A sealed battery box must hold four cell modules and a manager, and no screw may pierce its thin steel floor. This piece takes their screws.

- Datum: 100 mm ahead of the hull's middle; x left, y to the rear; heights from the box's floor.
- Box inside: x = ±212, y = 89 to 640; the floor's long edges are bent at 4 mm.
- Modules: 180 wide, 200 long, 13.5 kg, centred at x = ±100, y = 282 and 512. Ears 4 thick; M5 × 10 screws at ±78 in x and ±106 in y from each centre.
- Manager: centred at x = −60, y = 131; the same screws at ±108 and ±31.
- Load: 5 g shocks, which pull 170 N on a module's screw.
- Height is scarce, and the box is lifted by hand.
- 40 a year.

A plate that lies on the floor and is welded to it gives all twenty screws their thread without a hole in the box.

Its thickness follows from the screw: 10 mm less the 4 mm ear leaves 6 in the plate. At 7.94 mm the tip stops 2 mm above the floor, and M5 has more than its own diameter of thread. A 4.76 mm plate would let the screw press on the floor.

It is laser-cut from mild steel, like a plain welded box, and tapped. As people lift the battery, I cut a window of 150 × 186 under each module; together they save about 7 kg. Bars 44 and 50 mm wide remain between the modules, and 20 mm at the sides.

The outline, 390 × 537, stays clear of the box's bent edges and leaves room for the weld at the sides and the rear. In front only 2 mm remain to the box's end, so no weld goes along that edge.

The model, in FreeCAD:

```python
"""Module frame. Lies on the case's floor, and takes the screws of modules and manager.

Here z counts from the ground under the hull; the case's floor, from which the brief counts, lies at z = 229.39.
"""

import FreeCAD as App
import Part
from FreeCAD import Vector

SIDES = (-1, 1)
T3 = 3.04
T6 = 6.35
T8 = 7.94
HULL_REAR = 640
BELLY = 215
FLOOR = BELLY + T6
PACK_FRONT = 86
PACK_Z = (FLOOR + 5, 440)
MODULE_Z = PACK_Z[0] + T3 + T8
MODULE = (180, 200, 170)
MODULE_AT = ((-100, 282), (100, 282), (100, 512), (-100, 512))
PACK_MANAGER = (240, 50, 70)
PACK_MANAGER_AT = ((-60, 131),)
UNIT_EAR = 12


def rounded_plate(x, y, w, l, r):
    """A plate of the frame's thickness, centred on (x, y), with rounded corners."""
    plate = Part.makeBox(w, l, T8, Vector(x - w / 2, y - l / 2, MODULE_Z - T8))
    return plate.makeFillet(r, [e for e in plate.Edges if e.BoundBox.ZLength > T8 / 2])


def threaded(points, d):
    """Threads right through a wall."""
    return [Part.makeCylinder(d / 2, T8 + 2, Vector(x, y, MODULE_Z - T8 - 1)) for x, y in points]


def unit_screws(unit, at):
    """Four screws in a unit's ears."""
    w, l, h = unit
    edge = 12
    return [(x + i * (w / 2 - edge), y + j * (l + UNIT_EAR) / 2) for x, y in at for i in SIDES for j in SIDES]


rear, front = HULL_REAR - 12, PACK_FRONT + 5
frame = rounded_plate(0, (front + rear) / 2, 2 * 195, rear - front, 6)
windows = [rounded_plate(x, y, MODULE[0] - 30, MODULE[1] - 14, 12) for x, y in MODULE_AT]
threads = threaded(unit_screws(MODULE, MODULE_AT) + unit_screws(PACK_MANAGER, PACK_MANAGER_AT), 5)

result = frame.cut(windows + threads)
Part.show(result)
```
